This part holds the brush at the front of a record cleaning arm. Datum: the lower edge of the beam's turned-down nose, on its rear face.

- Nose: bare aluminium 5052, 1.21 mm thick and 12 mm wide, flat for 9.2 mm up from the datum. The part is bonded to this face and should not show beyond the nose from in front.
- Brush: a bought strip of carbon fibres. Its root is wrapped in soft conductive tape, 10.5 mm wide and 2.2 mm thick. The fibres hang down past the datum. Grip at least 6 mm of the root's height.

The fibres carry static charge, which must pass into the nose. The part sits 150 mm from the pivot, so each gram here is a gram more on the record: stay under 1 g. Owners pull lint off the fibres with their fingers. The brush is never replaced. 10,000 a year.

A folded strip can grip most of the root's width with no screw. Made from the nose's own 1.21 mm aluminium 5052, it needs no second coil, and it stays bare so that charge can pass. It weighs about 0.7 g.

The part is a channel, open downward. The fold's inside radius is 1.21 mm, which gives a 2.4 mm gap for the 2.2 mm root. Once the brush is in, over conductive glue, the rear leg is closed by 4°. That narrows the gap to 1.9 mm at its end and pinches the soft tape, so pulling at lint does not rely on glue alone.

Both legs are 7 mm long and end level with the nose. The front leg is a tongue 9 mm wide, bonded to the nose with conductive epoxy over about 63 mm². The fold and rear leg keep the full 12 mm, wider than the root and flush with the nose. The corners are rounded to 0.7 mm.

The part in OpenSCAD (millimetres):

```openscad
/*
Brush clamp, drawn as closed on the brush.

The origin is the centre of the fold, 7 mm up the nose from the brief's datum
and 2.42 mm behind it. Z runs up along the nose and -Y points to the front.
*/

$fn = 96;

BEAM_W = 12; // slit coil of a stock gauge
BEAM_T = 1.21;
CORNER_R = 0.7;
CLAMP_T = BEAM_T;
CLAMP_R = BEAM_T;
CLAMP_LEG = 7;
CLAMP_PINCH = 4; // degrees by which the rear leg is closed on the brush
TONGUE_W = 9; // front leg, bonded behind the nose
eps = 0.01;

// A face of the clamp from the side: front leg, fold of radius r and rear leg.
function clamp_face(r, pinch) = concat(
    [[-r, -CLAMP_LEG]],
    [for (i = [0:$fn])
        let (a = 180 - i * (180 + pinch) / $fn)
        [r * cos(a), r * sin(a)]],
    [[r * cos(pinch) - CLAMP_LEG * sin(pinch),
      -r * sin(pinch) - CLAMP_LEG * cos(pinch)]]
);

function reversed(points) = [for (i = [len(points) - 1:-1:0]) points[i]];

module clamp_strip(pinch) {
    translate([-BEAM_W / 2, 0, 0])
        rotate([90, 0, 90])
            linear_extrude(BEAM_W)
                polygon(concat(
                    clamp_face(CLAMP_R, pinch),
                    reversed(clamp_face(CLAMP_R + CLAMP_T, pinch))
                ));
}

module tongue_sides() {
    rotate([90, 0, 0])
        linear_extrude(CLAMP_R + CLAMP_T + eps)
            for (side = [-1, 1])
                translate([side * (TONGUE_W + BEAM_W) / 2, -CLAMP_LEG])
                    offset(r = CORNER_R) offset(delta = -CORNER_R)
                        square([BEAM_W, 2 * CLAMP_LEG], center = true);
}

// Rounds both lower corners of a leg of width w, from y = 0 to y = CLAMP_T.
module leg_corners(w) {
    for (side = [0, 1])
        mirror([side, 0, 0])
            translate([w / 2, CLAMP_T + eps, -CLAMP_LEG])
                rotate([90, 0, 0])
                    linear_extrude(CLAMP_T + 2 * eps)
                        difference() {
                            translate([-CORNER_R, -eps])
                                square(CORNER_R + eps);
                            translate([-CORNER_R, CORNER_R])
                                circle(CORNER_R);
                        }
}

module clamp(pinch) {
    difference() {
        clamp_strip(pinch);
        tongue_sides();

        // leg ends
        translate([0, -CLAMP_R - CLAMP_T, 0])
            leg_corners(TONGUE_W);
        rotate([-pinch, 0, 0])
            translate([0, CLAMP_R, 0])
                leg_corners(BEAM_W);
    }
}

clamp(CLAMP_PINCH);
```
